This is the moving rear part of a small drone's left tailplane, which steers it in pitch.

- It sits in a cutout 110 mm long. Datum: the cutout's inner end wall, on the hinge line.
- The hinge is a 2 mm steel wire through both end walls. A collar on it, 6 across and 4 long, lies against the outer wall.
- The cutout's front wall is 5.8 ahead of the hinge. At the hinge line the tailplane's profile lies 4.6 above and below it at the inner end and 4.2 at the outer; the trailing edge runs 35 behind it.
- It swings 20 degrees each way.
- A 2 mm pushrod drives it 16 below the hinge, in a plane 42 from the datum. A stalled servo pushes with 0.4 N m / 16 mm = 25 N; air load is under 1 N.
- It should swing freely without slack.
- Outdoors in sun; 100 a year.

Tail weight costs balance, so the surface is hollow: printed PA12 with 0.9 mm walls, painted against the sun. It is 108 mm long, which leaves 1 mm at each end.

The nose is round about the hinge, with a radius from 4.4 mm at the inner end to 4.0 at the outer. It therefore keeps its gap to the front wall at any angle.

Printed holes are too rough for a hinge without slack. The wire's bearings, in two end walls 3 mm thick, are drilled to 2.05. In the middle the hole is opened to 2.5, because three bearings in line would bind. A notch at the outer end makes room for the collar.

The horn is 2 mm thick and grows from a solid rib, so the 25 N does not dent the thin skin. On the 2 mm rod that is 25 / (2 x 2) = 6 MPa. Each of the two hollows has a 4 mm hole in its end wall, through which the powder comes out.

The part in FreeCAD (millimetres):

```python
"""Left elevator. x runs outward, y aft and z up; the brief's datum lies at x = 25, y = 720, z = 0."""

import math
import FreeCAD as App
import Part
from FreeCAD import Vector

PRINT_PLAY = 0.3
POWDER_D = 4
END_PLAY = 0.1
EDGE = 0.45  # half the trailing edge's thickness
FLAP_GAP = 1
ARM_T = 2
ARM_L = 16
FLAP_END = 3
WIRE_D = 2
WIRE_HOLE = 2.05
COLLAR_D = 6
COLLAR_L = 4
COLLAR_NOTCH = COLLAR_L + END_PLAY + PRINT_PLAY - FLAP_GAP
PRINT_WALL = 0.9
TAILPLANE = ((0, 618, 137, 8.2, 8.2), (144, 670, 85, 5, 5))
ELEVATOR_X0 = 26
ELEVATOR_X1 = 134
ELEVATOR_Y = 720
ELEVATOR_HORN_X = 68


def closed(curve, *corners):
    points = [curve.EndPoint, *corners, curve.StartPoint]
    return Part.Wire([curve.toShape(), *(Part.makeLine(p, q) for p, q in zip(points, points[1:]))])


def foil_row(rows, x):
    a, b = rows
    return [p + (q - p) * (x - a[0]) / (b[0] - a[0]) for p, q in zip(a[1:], b[1:])]


def foil_height(s, height):
    """NACA four-digit thickness at the share s of the chord."""
    return height * 10 * (0.2969 * math.sqrt(s) - 0.126 * s - 0.3516 * s ** 2 + 0.2843 * s ** 3 - 0.1036 * s ** 4) + EDGE * s


def foil_z(rows, x, y, side):
    lead, chord, up, down = foil_row(rows, x)
    return side * foil_height((y - lead) / chord, up if side > 0 else down)


def slab(x0, x1, y0, y1, z0, z1):
    return Part.makeBox(x1 - x0, y1 - y0, z1 - z0, Vector(x0, y0, z0))


def rod(d, start, way, length):
    return Part.makeCylinder(d / 2, length, Vector(*start), Vector(*way))


def flap_section(rows, x, hinge_y, hinge_z, wall=0):
    r = (foil_z(rows, x, hinge_y, 1) - foil_z(rows, x, hinge_y, -1)) / 2 - 0.2
    trail = sum(foil_row(rows, x)[:2])
    share = 1 if not wall else (r - wall - 0.6) / (r - EDGE)
    nose = Part.Arc(*[Vector(x, hinge_y + dy, hinge_z + dz) for dy, dz in ((0, r - wall), (wall - r, 0), (0, wall - r))])
    return closed(nose, *[Vector(x, hinge_y + (trail - hinge_y) * share, hinge_z * (1 - share) + face * EDGE) for face in (-1, 1)])


def flap(rows, x0, x1, hinge_y, hinge_z, horn_x):
    """A hollow control surface with a round nose, closed ends that bear on the wire, and a horn below the hinge."""
    surface = Part.makeLoft([flap_section(rows, x, hinge_y, hinge_z) for x in (x0, x1)], True, True)

    horn_end = (horn_x - ARM_T, hinge_y, hinge_z - ARM_L)
    corners = [(hinge_y - 3, hinge_z - ARM_L), (hinge_y + 2.4, hinge_z - ARM_L - 1.8), (hinge_y + 16, hinge_z), (hinge_y + 1, hinge_z)]
    outline = Part.makePolygon([Vector(horn_x - ARM_T, y, z) for y, z in corners + corners[:1]])
    horn = Part.Face(outline).extrude(Vector(ARM_T, 0, 0))
    horn = horn.fuse(rod(6, horn_end, (1, 0, 0), ARM_T))
    horn = horn.cut(rod(WIRE_HOLE, horn_end, (1, 0, 0), ARM_T)).removeSplitter()
    surface = surface.fuse(horn).removeSplitter()

    for span in ((x0 + FLAP_END, horn_x - ARM_T - 1), (horn_x + 1, x1 - COLLAR_NOTCH - FLAP_END)):
        surface = surface.cut(Part.makeLoft([flap_section(rows, x, hinge_y, hinge_z, PRINT_WALL) for x in span], True, True))
    surface = surface.cut(rod(WIRE_HOLE, (x0, hinge_y, hinge_z), (1, 0, 0), x1 - x0))
    surface = surface.cut(rod(WIRE_D + 0.5, (horn_x - ARM_T - 2, hinge_y, hinge_z), (1, 0, 0), ARM_T + 4))
    surface = surface.cut(slab(x1 - COLLAR_NOTCH, x1, hinge_y - 10, hinge_y + COLLAR_D / 2 + 0.4, -20, 20))  # for the wire's collar
    for x, way, deep in ((x0, 1, FLAP_END), (x1, -1, FLAP_END + COLLAR_NOTCH)):  # powder outlets
        surface = surface.cut(rod(POWDER_D, (x, hinge_y + 6.5, hinge_z), (way, 0, 0), deep + 0.5))
    return surface.removeSplitter()


result = flap(TAILPLANE, ELEVATOR_X0, ELEVATOR_X1, ELEVATOR_Y, 0, ELEVATOR_HORN_X)
Part.show(result)
```
